- In a running robot's hip, this piece joins the pitch drive's output to the housing of the roll drive.
- Datum: the pitch axis, where it meets the output flange's face.
- Flange: six plain holes on a 38 mm circle, over M6 threads that start 6.7 mm below the face and are 8.2 mm deep, a 14 mm spigot 2.5 mm high and one 4 mm pin on the same circle, at the top. A fixed plate lies 1 mm behind this face.
- Roll axis: horizontal, at right angles to the pitch axis, 61 mm out from the flange and 15 mm below it.
- The roll drive's body is 106 mm across. Two 5 mm plates, 82 mm apart between their inner faces, hold it in front and behind. They are fixed to this piece and must stay in line, since each carries a bearing.
- A cable is tied down on top.
- Loads: 165 N m about either axis; 1,200 N upward at the roll axis in a landing.
- Splashes. 100 a year.

The drive's 53 mm radius takes most of the 61 mm between flange and roll axis, so the bracket is a cradle round it. It is milled from 7075, because little metal is left at the thinnest place.

The cradle's radius is 53.4 mm, 0.4 mm clear of the drive. Behind the flange the wall is 7 mm, and six countersunk M6 screws lie flush in it. At worst the roll drive's 165 N m and a landing's 1,200 x 0.061 = 73 N m add up across the flange: 2 x 238,000 / (6 x 19) = 4,180 N in the most loaded screw.

Above and below the drive the section thickens and gives each end face three M5 threads and two 5 mm dowels. The dowels stand 53 mm apart. If one plate passes the whole 165 N m, each dowel bears about 3,130 N. They also line up the two bearing plates, which leaves the screws only to clamp. One M3 thread on top holds the cable's saddle.

CAD program (CadQuery, mm):

```python
"""Hip bracket. Origin on the pitch axis, straight above the roll axis: the flange's face is at x = -61. X points away from the flange, Z up."""

import cadquery as cq

HIP_X = 125
ROLL_DROP = 15
TIE_D = 3
DOWEL_D = 5
DOWEL_DEPTH = 9

DRIVE_D = 106
PLATE = 5  # thickness of the plate that carries it and clamps its output bearing
SPIGOT_D = 14
OUTPUT_CIRCLE = 38
OUTPUT_PIN = 4

PELVIS_HALF = 58
HIP_HALF = 41
HIP_FACE = PELVIS_HALF + PLATE + 1 - HIP_X
CRADLE_R = DRIVE_D / 2 + 0.4
PITCH_GRIP = 7
HIP_PLATE_HOLES = ((-54, 26), (-41, 28), (-55, -43))
HIP_DOWELS = ((-50, 18), (-55.5, -34.5))  # take the roll torque, and line up the two bearings
HIP_TIE = (-44, 0)

bracket = (
    cq.Workplane("XZ", origin=(0, HIP_HALF, 0))
    .polyline([(HIP_FACE, -50), (-43, -50), (-43, -40), (-31, 20), (-31, 34), (HIP_FACE, 34)])
    .close()
    .extrude(2 * HIP_HALF)
    .edges("|Y and (<X or >Z)")
    .fillet(2)
)
cradle = (
    cq.Workplane("XZ", origin=(0, HIP_HALF, 0))
    .center(0, -ROLL_DROP)
    .circle(CRADLE_R)
    .extrude(2 * HIP_HALF)
)
bracket = bracket.cut(cradle)

# The flange: pocket for the screw heads, spigot bore, clocking pin and countersunk M6 screws
bracket = (
    bracket.copyWorkplane(cq.Workplane("YZ", origin=(HIP_FACE + PITCH_GRIP, 0, 0)))
    .circle(54 / 2)
    .cutBlind(30)
    .pushPoints([(0, 0)])
    .hole(SPIGOT_D + 0.1)
    .pushPoints([(0, OUTPUT_CIRCLE / 2)])
    .hole(OUTPUT_PIN + 0.1)
    .polarArray(OUTPUT_CIRCLE / 2, 0, 360, 6)
    .cskHole(6.6, 2.24 * 6, 90)
)

# Tapped M5 holes and dowel seats in both ends
for way in (-1, 1):
    end = cq.Workplane(cq.Plane(origin=(0, way * HIP_HALF, 0), xDir=(1, 0, 0), normal=(0, way, 0)))
    plate_holes = [(x, -way * z) for x, z in HIP_PLATE_HOLES]
    dowels = [(x, -way * z) for x, z in HIP_DOWELS]
    bracket = (
        bracket.copyWorkplane(end)
        .pushPoints(plate_holes)
        .hole(5, 10.2)
        .pushPoints(plate_holes)
        .hole(4.2, 11.8)
        .pushPoints(dowels)
        .cskHole(DOWEL_D, DOWEL_D + 0.8, 90, DOWEL_DEPTH + 0.5)
        .pushPoints(dowels)
        .hole(DOWEL_D - 0.2, DOWEL_DEPTH + 2)
    )

# Tapped hole for the cable tie's screw
bracket = (
    bracket.copyWorkplane(cq.Workplane("XY", origin=(0, 0, 34)))
    .pushPoints([HIP_TIE])
    .hole(TIE_D, 8)
)

result = bracket
```
